In a robot's shoulder, the cam hub of a strain wave gear slides onto a keyed motor shaft. Something must tie the two together along the axis.

- Shaft: 14 mm, M4 thread in its end, 10 mm deep.
- Hub: 28 mm across, its end flush with the shaft's; three M3 threads on a 21 mm circle, at 60°, 180° and 300°.
- Thrust along the axis: about 120 N either way at peak torque.
- Turns at up to 5,000 rpm in grease, inside a 40 mm clear space.
- Must come off with a hex key from the open end.
- Quantity: 1,000 a year.

Hub and shaft end in one plane, so a flat disc screwed to both holds the hub in either direction. No step or spacer is needed.

It is laser-cut from 2 mm DC01 sheet: a round outline and four holes, with no tooling. The disc is 30 mm across, which covers the hub's end and leaves 5 mm all round in the 40 mm space. The centre hole is 4.5 mm for the M4 shaft screw, and three 3.4 mm holes take the hub's M3 screws. Being evenly spaced, they keep the disc balanced at 5,000 rpm.

Under the M4 head, 7 mm across, 120 N presses on 23 mm², or about 5 MPa. Mild steel is ample. The disc is tumbled to remove burrs that could get into the gear, then blackened.

The part in build123d (millimetres):

```python
"""Generator washer."""

import math
from collections import namedtuple
from build123d import *

Servo = namedtuple("Servo", "side corner length tail pilot pcd shaft shaft_l key tap tap_l")


def polar(radius, angle, x=0):
    return x + radius * math.cos(math.radians(angle)), radius * math.sin(math.radians(angle))


def circle_of(pcd, count, start=0, x=0):
    return [polar(pcd / 2, start + k * 360 / count, x) for k in range(count)]


CLEAR = {3: 3.4, 4: 4.5, 5: 5.5, 8: 9}
WASHER_D, WASHER_T, WASHER_SCREWS = 30, 2, circle_of(21, 3, 60)
SHOULDER_SERVO = Servo(side=60, corner=78, length=95, tail=26, pilot=50, pcd=70, shaft=14, shaft_l=30, key=5, tap=4, tap_l=10)


def above(z, spots):
    """Places on a face that looks up."""
    return [Pos(x, y, z) for x, y in spots]


CENTRE = [(0, 0)]
UP, DOWN = (Align.CENTER, Align.CENTER, Align.MIN), (Align.CENTER, Align.CENTER, Align.MAX)


def holes(places, d, depth):
    with Locations(*places):
        Cylinder(d / 2, depth, align=DOWN, mode=Mode.SUBTRACT)


d = WASHER_D
thickness = WASHER_T
bore = CLEAR[SHOULDER_SERVO.tap]
screws = WASHER_SCREWS

with BuildPart() as disc:
    Cylinder(d / 2, thickness, align=UP)
    if bore:
        holes(above(thickness, CENTRE), bore, thickness)
    holes(above(thickness, screws), CLEAR[3], thickness)

result = disc.part
```
